Please design the body of a lug that joins four stranded cables, each 9.5 to 25.3 mm across, to a busbar. We need 10,000 a year.

Datum: the bar's surface, under the middle of the body's front edge; y runs back, z up.

- Bar: flat, with two 1/2 in bolts at x = 0, y = 9 and 43.9, under 30 mm washers.
- Cables: from the rear, along y, at x = ±16.75, z = 19 and 52. Each needs a stop.
- Clamping screws: 7/8-14 UNF, 30 mm long, vertical, at x = ±16.75; y = 74.25 for the lower cables and 106.25 for the upper. The last 5 mm at the tip has no thread. All are turned from above, and must stay engaged when lifted clear of a cable's path.

Each screw thrusts with up to 35 kN. The body carries 1,900 A, indoors, from copper or aluminium strands. Room: 140 long, 80 wide, 105 high over raised screws. Keep it below 0.68 kg.

The lower screws must be reached past the upper cables, so the body is a stair with a tang in front. One outline serves the whole width: I extrude it in 6061-T6, saw it to 71 mm, then drill and tap, and mill the dished ends of the lower ports. Copper would weigh nearly 2 kg; this is 0.59. Tin plating suits both kinds of strand.

The ports are 27 mm, as cut strands spread, with 30 mm lead-ins. That leaves walls of 5.25 mm outside and 6.5 mm between. With both lower screws at 35 kN they see 70,000 / (17 × 29.5) = 140 MPa mean tension, against 240 MPa yield.

Treads at 44 and 76 mm leave threaded roofs of 11.5 and 10.5 mm. A screw lifted clear keeps at least 2.8 turns. The lower cables stop against the 19 mm tang, the upper ones against a 5.5 mm lip.

The flat behind the rear bolt is 0.2 mm short for its washer, so that bolt must sit forward in its hole. The front hole has under 2 mm of metal before the tip.

The model, in FreeCAD:

```python
"""Body."""

import FreeCAD as App
import Part
from FreeCAD import Vector

WIDTH = 71
LENGTH = 123.5
HEIGHT = 76
TANG_LENGTH = 59.5
TANG_THICK = 19
STEP_END = 89
STEP_HEIGHT = 44
CORNER_R = 0.8
REAR_R = 3
SECTION = [
    (0, 0, CORNER_R),
    (LENGTH, 0, CORNER_R),
    (LENGTH, HEIGHT, REAR_R),
    (STEP_END, HEIGHT, CORNER_R),
    (STEP_END, STEP_HEIGHT, CORNER_R),
    (TANG_LENGTH, STEP_HEIGHT, CORNER_R),
    (TANG_LENGTH, TANG_THICK, CORNER_R),
    (0, TANG_THICK, CORNER_R),
]
BOLT_HOLE_D = 14.3
BOLT_SINK_D = 14.8
BOLT_EDGE = 9
BOLT_PITCH = 34.9
BOLT_YS = (BOLT_EDGE, BOLT_EDGE + BOLT_PITCH)
PORT_D = 27  # leaves room for a cut end that has spread
PORT_PITCH = 33.5
PORT_XS = (-PORT_PITCH / 2, PORT_PITCH / 2)
LOWER_PORT_Z = 19
UPPER_PORT_Z = 52
PORT_OVERRUN = 0.6  # past the riser, into the tang or step that stops the cable
LOWER_PORT_DEPTH = LENGTH - TANG_LENGTH + PORT_OVERRUN
UPPER_PORT_DEPTH = LENGTH - STEP_END + PORT_OVERRUN
PORT_ROWS = ((LOWER_PORT_Z, LOWER_PORT_DEPTH), (UPPER_PORT_Z, UPPER_PORT_DEPTH))
PORT_SINK_D = 30  # lead-in for the strands
DISH_D = 26
DISH_R = 5
DISH_DEPTH = 2.5
THREAD_D = 7 / 8 * 25.4
THREAD_SINK_D = 23
LOWER_ROW = ((TANG_LENGTH + STEP_END) / 2, STEP_HEIGHT, LOWER_PORT_Z)
UPPER_ROW = ((STEP_END + LENGTH) / 2, HEIGHT, UPPER_PORT_Z)
SCREW_ROWS = (LOWER_ROW, UPPER_ROW)


def countersunk_hole(diameter, sink_diameter, depth, position, direction):
    """Cutter for a hole with a 90 degree countersink at position."""
    radius = diameter / 2
    sink_radius = sink_diameter / 2
    hole = Part.makeCylinder(radius, depth, position, direction)
    sink = Part.makeCone(sink_radius, radius, sink_radius - radius, position, direction)
    return hole.fuse(sink)


dish = Part.makeCylinder(DISH_D / 2, 2 * DISH_R, Vector(0, 0, 0), Vector(0, 1, 0))
dish = dish.makeFillet(DISH_R, [min(dish.Edges, key=lambda e: e.CenterOfMass.y)])

points = [Vector(-WIDTH / 2, y, z) for y, z, _ in SECTION]
stairs = Part.Face(Part.makePolygon(points + points[:1]))
body = stairs.extrude(Vector(WIDTH, 0, 0))
for y, z, radius in SECTION:
    corner = Vector(0, y, z)
    edges = [e for e in body.Edges if e.CenterOfMass.distanceToPoint(corner) < 0.001]
    body = body.makeFillet(radius, edges)

# Cable ports, drilled from the rear face
for z, depth in PORT_ROWS:
    for x in PORT_XS:
        body = body.cut(
            countersunk_hole(PORT_D, PORT_SINK_D, depth, Vector(x, LENGTH, z), Vector(0, -1, 0))
        )
dish_y = LENGTH - LOWER_PORT_DEPTH - DISH_DEPTH
for x in PORT_XS:
    body = body.cut(dish.translated(Vector(x, dish_y, LOWER_PORT_Z)))

# Tapped holes, each ending in its own port
for y, tread, port_z in SCREW_ROWS:
    for x in PORT_XS:
        body = body.cut(
            countersunk_hole(
                THREAD_D, THREAD_SINK_D, tread - port_z, Vector(x, y, tread), Vector(0, 0, -1)
            )
        )

# Bolt holes
for y in BOLT_YS:
    body = body.cut(
        countersunk_hole(
            BOLT_HOLE_D, BOLT_SINK_D, TANG_THICK, Vector(0, y, TANG_THICK), Vector(0, 0, -1)
        )
    )

result = body
Part.show(result)
```
